This part closes the front of a small underwater robot's 75 mm aluminium hull tube against 20 bar of sea water. We need 20 a year. Measure x across and y up from the axis, and z from the tube's end inward.

- Tube: 72 mm mouth to z = 6.7, tapering to a 70.5 H8 bore from 8 to 22; M3 screws at z = 4.5, at 75° and 255°.
- Flooded nose: 70.1 mm bore, 10 deep, rim at z = -3; M3 screws top and bottom at z = -7.5.
- Outside: M10 × 1 connector at (-11, 20), M3 anode screw at (11, 20), M8 × 1 oil nipple at (0, -6).
- Inside: oil block on the same port, M3 at (±17, -15) and (±17, -1); M4 frame rods at (±26, 9) and (0, 27).

Both oil joints seal on 10 × 1.5 O-rings. The cap must come out with hand tools.

The cap is turned from 6061-T6 from both ends, then drilled and milled, and anodised against the sea with its threads masked: the anode guards the cap only if its screw meets bare metal.

Its plate is 9 mm thick. As a plain disc simply supported at its edge it sees 1.24 × 2 × (31.5/9)² = 30 MPa, which leaves room for the stress round the holes. A 3 mm rim takes the sea's end load onto the tube, so the M3 screws only keep the cap from backing out.

Two O-rings, 66 × 2.5, sit in grooves with a 66.5 mm root and are squeezed 20%. They start at z = 9, past the taper, and the screws enter outboard of them. Those screws, the rods, the oil block and the anode all use blind threads, with at least 1.4 mm of metal left under the frame rods' drill points.

A 13 mm recess, 1.2 deep, on each side of the oil port holds its O-ring. The nose slips over a 69.8 mm spigot. Two notches in the rim, 1.5 mm wide, let a blade pry the cap out.

CAD program (build123d, mm):

```python
"""Front cap."""

import math
from build123d import *

def mirrored(u, v):
    return [(-u, v), (u, v)]


PITCH = {1.6: 0.35, 2: 0.4, 3: 0.5, 4: 0.7, 5: 0.8, 6: 0.75, 8: 1, 10: 1}  # M6 and up are the fine series of the ports
TAP_DRILL = {1.6: 1.25, 2: 1.6, 3: 2.5, 4: 3.3, 5: 4.2, 6: 5.3, 8: 7, 10: 9}
DRILL_ANGLE = 140
EDGE = 0.3  # lead-in of bores and broken edges
HULL_R = 37.5
NOSE_L = 170
RIM = 3
TUBE_X = NOSE_L + RIM
SEAL_BORE = 70.5
MOUTH_D = 72
MOUTH_L = 6.7
TUBE_SCREW_Z, TUBE_SCREW_ANGLES = 4.5, (75, 255)  # flush, outboard of the seals, and clear of the top rod's hole
NOSE_SCREW_X = 165.5
SPIGOT_R, SPIGOT_L, CAP_ROOM_R = SEAL_BORE / 2 - 0.03, 20, 31.5  # f7
COLLAR_R = MOUTH_D / 2 - 0.05
GROOVES, GROOVE_W, GROOVE_R = (9, 14), 3, SEAL_BORE / 2 - 2  # O-ring 66 x 2.5, squeezed 20%
CAP_PLATE = (-1, 8)
NOSE_SPIGOT_R, NOSE_SPIGOT_L, NOSE_ROOM_R = 34.9, 9, 31.5
OIL_PORT = (0, -6)
PRY_ANGLES, PRY_NOTCH = (90, 270), (20, 1.5, 2.5)  # two notches in the rim take a blade: the cutter's diameter, width, depth
SENSOR_PORT, ANODE_AT = mirrored(11, 20)  # the connector's port is M10 x 1, the anode's thread M3
MANIFOLD_SCREWS = [(u, v) for u in (-17, 17) for v in (-15, -1)]
FACE_SEAL = (13, 1.2)  # O-ring 10 x 1.5
SIDE_RODS, TOP_ROD = mirrored(26, 9), (0, 27)  # the third rod gives the frame the depth to carry itself out of the tube
FRAME_RODS = [*SIDE_RODS, TOP_ROD]
FRAME_THREAD = 5
DOWN = (Align.CENTER, Align.CENTER, Align.MAX)


def polar(r, angle):
    return r * math.cos(math.radians(angle)), r * math.sin(math.radians(angle))


def level(z, points, facing=1):
    """Places on a face at height z that looks up (1) or down (-1)."""
    return Locations(*[Location((u, v, z), (0 if facing > 0 else 180, 0, 0)) for u, v in points])


def mouth(point, outward):
    return Location(Plane(origin=point, z_dir=outward))


def radial(r, angle, z):
    """A place on a round face about the z axis that looks outward."""
    return Rot(0, 0, angle) * Pos(r, 0, z) * Rot(0, 90, 0)


def turn(profile, mode=Mode.ADD):
    """Revolves a list of (radius, z) about the piece's z axis."""
    revolve(Plane.XZ * Face(Wire.make_polygon([(r, z, 0) for r, z in profile])), Axis.Z, mode=mode)


def bore(d, depth, lead=0):
    """A flat-bottomed hole at the current places, with a lead-in."""
    Cylinder(d / 2, depth, align=DOWN, mode=Mode.SUBTRACT)
    if lead:
        Cone(d / 2, d / 2 + lead, lead, align=DOWN, mode=Mode.SUBTRACT)


def point_length(d):
    return d / 2 / math.tan(math.radians(DRILL_ANGLE / 2))


def drill(d, depth):
    """A drilled hole that ends in the drill's point."""
    bore(d, depth)
    with Locations((0, 0, -depth)):
        Cone(0, d / 2, point_length(d), align=DOWN, mode=Mode.SUBTRACT)


def drilled_depth(size, thread):
    return thread + 2 * PITCH[size]


def tap(size, thread):
    """A blind tapped hole."""
    bore(size, thread)
    drill(TAP_DRILL[size], drilled_depth(size, thread))


def spigot_profile():
    """From the rim to the spigot's end, with its lead-in; z = 0 is the tube's end."""
    return [(HULL_R, -RIM + EDGE), (HULL_R, 0), (COLLAR_R, 0), (COLLAR_R, MOUTH_L - 0.2), (SPIGOT_R, MOUTH_L + 1),
            (SPIGOT_R, SPIGOT_L - 2), (SPIGOT_R - 0.55, SPIGOT_L)]


CAP_FRONT = -RIM - NOSE_SPIGOT_L
FRONT_CAP_PROFILE = [(0, CAP_PLATE[0]), (NOSE_ROOM_R, CAP_PLATE[0]), (NOSE_ROOM_R, CAP_FRONT), (NOSE_SPIGOT_R - 0.5, CAP_FRONT),
                     (NOSE_SPIGOT_R, CAP_FRONT + 0.5), (NOSE_SPIGOT_R, -RIM), (HULL_R - EDGE, -RIM), *spigot_profile(),
                     (CAP_ROOM_R, SPIGOT_L), (CAP_ROOM_R, CAP_PLATE[1]), (0, CAP_PLATE[1])]
TUBE_SINK_D, TUBE_THREAD, MANIFOLD_THREAD = 4, 5.3, 5.8
PRY_R = HULL_R - PRY_NOTCH[2] + PRY_NOTCH[0] / 2


def grooves_screws_and_notches(screw_angles):
    for z in GROOVES:
        turn([(GROOVE_R, z), (HULL_R, z), (HULL_R, z + GROOVE_W), (GROOVE_R, z + GROOVE_W)], Mode.SUBTRACT)
    with Locations(*[radial(COLLAR_R, angle, TUBE_SCREW_Z) for angle in screw_angles]):
        tap(3, TUBE_THREAD)
        bore(3, 1, (TUBE_SINK_D - 3) / 2)
    with level(0, [polar(PRY_R, angle) for angle in PRY_ANGLES]):
        bore(*PRY_NOTCH[:2])


with BuildPart() as cap:
    turn(FRONT_CAP_PROFILE)
    grooves_screws_and_notches(TUBE_SCREW_ANGLES)
    with level(CAP_PLATE[1], [SENSOR_PORT]):
        bore(10, CAP_PLATE[1] - CAP_PLATE[0])
    with level(CAP_PLATE[0], [ANODE_AT], -1):
        tap(3, MANIFOLD_THREAD)
    with level(CAP_PLATE[1], [OIL_PORT]):
        bore(8, CAP_PLATE[1] - CAP_PLATE[0])
        bore(*FACE_SEAL)
    with level(CAP_PLATE[0], [OIL_PORT], -1):
        bore(*FACE_SEAL)
    with level(CAP_PLATE[1], MANIFOLD_SCREWS):
        tap(3, MANIFOLD_THREAD)
    with level(CAP_PLATE[1], FRAME_RODS):
        tap(4, FRAME_THREAD + 0.6)
    with Locations(*[mouth((0, side * NOSE_SPIGOT_R, NOSE_SCREW_X - TUBE_X), (0, side, 0)) for side in (1, -1)]):
        bore(3, 5)

result = cap.part
```
